Between the mower's front cover and the pod above it we need a flexible, watertight wall. The pod moves straight up and down with the cutting height, so the two flat faces stand 22 to 67 mm apart; parts are made at 27.

Datum: the middle of the opening. Both faces offer a seat up to x ±52, y ±69, with corners of 18. The opening in the lower face is x ±41.6, y ±58.6. Each end is pressed on by a metal frame in two halves, 3 thick, that lies outside the wall and pulls up with M3 screws at (±12,±64) and (±46.5,±27). The pod's skirt hangs outside at x ±55. A motor housing and cables move inside, up to x ±41.

The lift can spare about 20 N for this part. Sun, frost, grass juice and hose jets reach it. Plan for 4,000 a year.

Stretching rubber from 22 to 67 mm would take far more than 20 N, so the wall folds instead. Past the two necks, the folds must span 58 mm at the highest cut. Five folds, about 10 mm deep, hold 105 mm of rubber, so they never pull straight. At the lowest cut 12.6 mm remain for ten layers of 1 mm, so they don't jam either.

The folds stand outward to x ±52, clear of the skirt by 3 mm, and leave x ±41.5 free inside. At each end a neck forms a groove for the frame, over a flat lip 1.2 mm thick with eight holes. The frame squeezes the lip to 1 mm and so seals it.

EPDM stands sun and frost. The part is moulded between two halves on a core, and soft 1 mm folds can be stripped off it. From the moulded height to the highest cut the folds open by 40 mm. Each of the ten layers bends as a strip about 420 mm long round the part, 1 thick and 9.5 deep, held level at both edges. With 4 MPa for the rubber that takes 40 × 4 × 420 × 1³ / (10 × 9.5³) = 8 N, and the corners add to it. The pull is an estimate, to be measured.

CAD program (build123d, mm):

```python
"""Pod bellows, as moulded. The middle of the opening lies at x = 0, y = 184, the lower face at z = 222."""

import math
from build123d import *

SMALL_CLEAR = 3.3
HUMP_Z = 222
BELLOWS = [(52, 115, 18), (52, 253, 18)]
FOLDS, FOLD_DEPTH, FOLD_T = 5, 10.5, 1  # 105 mm of rubber in the folds, which span 58 at the highest cut
END_T = 1.2
END_SQUEEZED = 1
CLAMP_T = 3
CLAMP_SCREWS = [(x, s * y) for s in (1, -1) for x, y in ((12, 64), (46.5, 27))]  # in one half, from the middle of the bellows
POD_Z = 249


def tan(degrees):
    return math.tan(math.radians(degrees))


def post(x, y, z0, z1, d, draft=0.6):
    """A round boss or cored hole from its root z0 to its end z1, where it is d across."""
    plane = Plane((x, y, z0), x_dir=(1, 0, 0), z_dir=(0, 0, z1 - z0))
    if not draft:
        return Solid.make_cylinder(d / 2, abs(z1 - z0), plane)
    return Solid.make_cone(d / 2 + abs(z1 - z0) * tan(draft), d / 2, abs(z1 - z0), plane)


def pin(x, y, z0, z1, d):
    return post(x, y, z0, z1, d, 0)


BELLOWS_Y = sum(y for _, y, _ in BELLOWS) / 2
BELLOWS_SCREWS = [(s * x, BELLOWS_Y + y) for s in (1, -1) for x, y in CLAMP_SCREWS]


def fold_section(start, end, root, crest, folds, t):
    """The section (radius, z) of U-shaped folds of even thickness; their middle line runs from start out to crest and back to root, and so on to end."""
    rise = (end[1] - start[1]) / (2 * folds - 1)
    with BuildSketch() as section:
        with BuildLine():
            here = start
            for k in range(2 * folds - 1):
                tip, foot, z = (root, root + rise / 2, here[1]) if k % 2 else (crest, crest - rise / 2, here[1])
                Line(here, (foot, z))
                here = (foot, z + rise)
                ThreePointArc((foot, z), (tip, z + rise / 2), here)
            Line(here, (end[0], here[1]))
            offset(amount=t / 2)
        make_face()
    return section.sketch


def bellows_path():
    """Once round the crests, from the middle of the right side."""
    (x, rear, r), (_, front, _) = BELLOWS
    with BuildLine() as path:
        FilletPolyline((x, BELLOWS_Y), (x, front), (-x, front), (-x, rear), (x, rear), (x, BELLOWS_Y - 1), radius=r)
        Line((x, BELLOWS_Y - 1), (x, BELLOWS_Y))
    return path.wire()


crest, neck_h = BELLOWS[0][0], END_SQUEEZED + CLAMP_T + 0.2 + FOLD_T / 2
root = crest - FOLD_DEPTH + FOLD_T / 2
with BuildPart() as bellows:
    with BuildSketch(Plane.XZ.offset(-BELLOWS_Y)):
        add(fold_section((root, HUMP_Z + neck_h), (root, POD_Z - neck_h), root, crest - FOLD_T / 2, FOLDS, FOLD_T))
        for z, side in ((HUMP_Z, Align.MIN), (POD_Z, Align.MAX)):  # neck and flat end
            with Locations((crest - FOLD_DEPTH, z)):
                Rectangle(FOLD_T, neck_h, align=(Align.MIN, side))
                Rectangle(FOLD_DEPTH, END_T, align=(Align.MIN, side))
    sweep(path=bellows_path())
    add([pin(x, y, z, z + END_T, SMALL_CLEAR) for x, y in BELLOWS_SCREWS for z in (HUMP_Z, POD_Z - END_T)], mode=Mode.SUBTRACT)

result = bellows.part
```
